Each transport wheel of a 39 kg walk-behind roofing machine runs on the end of a fixed 15 mm axle, and this part stops it coming off. The axle's end face stands 0.2 mm proud of the wheel's bearing sleeve, which is 22 mm across and doesn't turn; the wheel's hub, which does turn, begins at 38 mm diameter in the same plane as the sleeve's end. The axle has a central M6 thread, 15 mm deep. When the machine is tipped onto its wheels and dragged sideways, a wheel can push outward with about 150 N. Nothing should stick out that could catch on a parapet, and the part sees rain, grit and bitumen. Two per machine make 600 a year.

A disc 30 mm across covers the 22 mm sleeve, reaches 4 mm beyond it all round and still stays 4 mm inside the turning hub, so it holds the wheel without rubbing. It clamps against the axle's end, and the 0.2 mm step leaves the sleeve free of clamping force.

To keep the outside flush I sink the screw: a 90 degree seat opens to 13.4 mm for an M6 countersunk head. The disc is 4 mm thick, which takes the full depth of that cone and leaves a short 6.6 mm bore below it. The 150 N push is small for an M6 screw. A 1 mm chamfer takes off the outer edge.

It is turned from 303 stainless bar, which cuts freely and needs no coating, then parted off and faced in a second chucking.

The part in CadQuery (millimetres):

```python
"""Axle washer."""

import cadquery as cq

# half section (r, z), revolved about Z
result = (
    cq.Workplane("XZ")
    .polyline([(3.3, 0), (15, 0), (15, 3), (14, 4), (6.72, 4), (3.3, 0.58)])  # seat of an ISO 10642 head, M6
    .close()
    .revolve(360, (0, 0, 0), (0, 1, 0))
)
```
